Two rack units in a console are too heavy to hang from their front panels alone. A rest under the rear of each takes the weight.

- One design serves two bays. The steel members to either side leave a clear opening of 463 mm in one bay and 501 mm in the other.
- The tops of these members are level and are the datum. The units' undersides lie 6 mm above it.
- In the wider bay the outer member is 25 mm wide, and a cover stands over its outermost 2 mm. The other members are 50 mm wide.
- The units are 430 mm wide. One weighs 42 kg and is 440 mm deep, in the narrower bay. The other weighs 31 kg and is 380 mm deep.
- While a unit is slid in, the rest may carry all of its weight.
- Number needed: 40 a year.

A flat bar across the opening is enough: S235, 40 × 6 mm, sawn to 540 mm and welded down at both ends.

The thickness comes from the 6 mm between the members' tops and the units' undersides. The length lets one part serve both bays. It laps 38 mm onto each member in the narrower opening. In the wider one about 39 mm is left to share, 15 of it on the outer member, so the end stays short of the cover.

The width carries the load. The 42 kg unit weighs 412 N. Spread over the unit's 430 mm, that bends the bar with 412 × (0.463 / 4 − 0.43 / 8) = 26 N m. The section modulus is 40 × 6² / 6 = 240 mm³, so the stress is about 106 MPa, under half of the yield. The 31 kg unit over 501 mm gives less, about 91 MPa.

CAD program (FreeCAD, mm):

```python
"""Unit rest."""

import FreeCAD as App
import Part
from FreeCAD import Vector

REST_T = 6

bar = Part.makeBox(540, 40, REST_T, Vector(-270, -20, 0))

result = bar
Part.show(result)
```
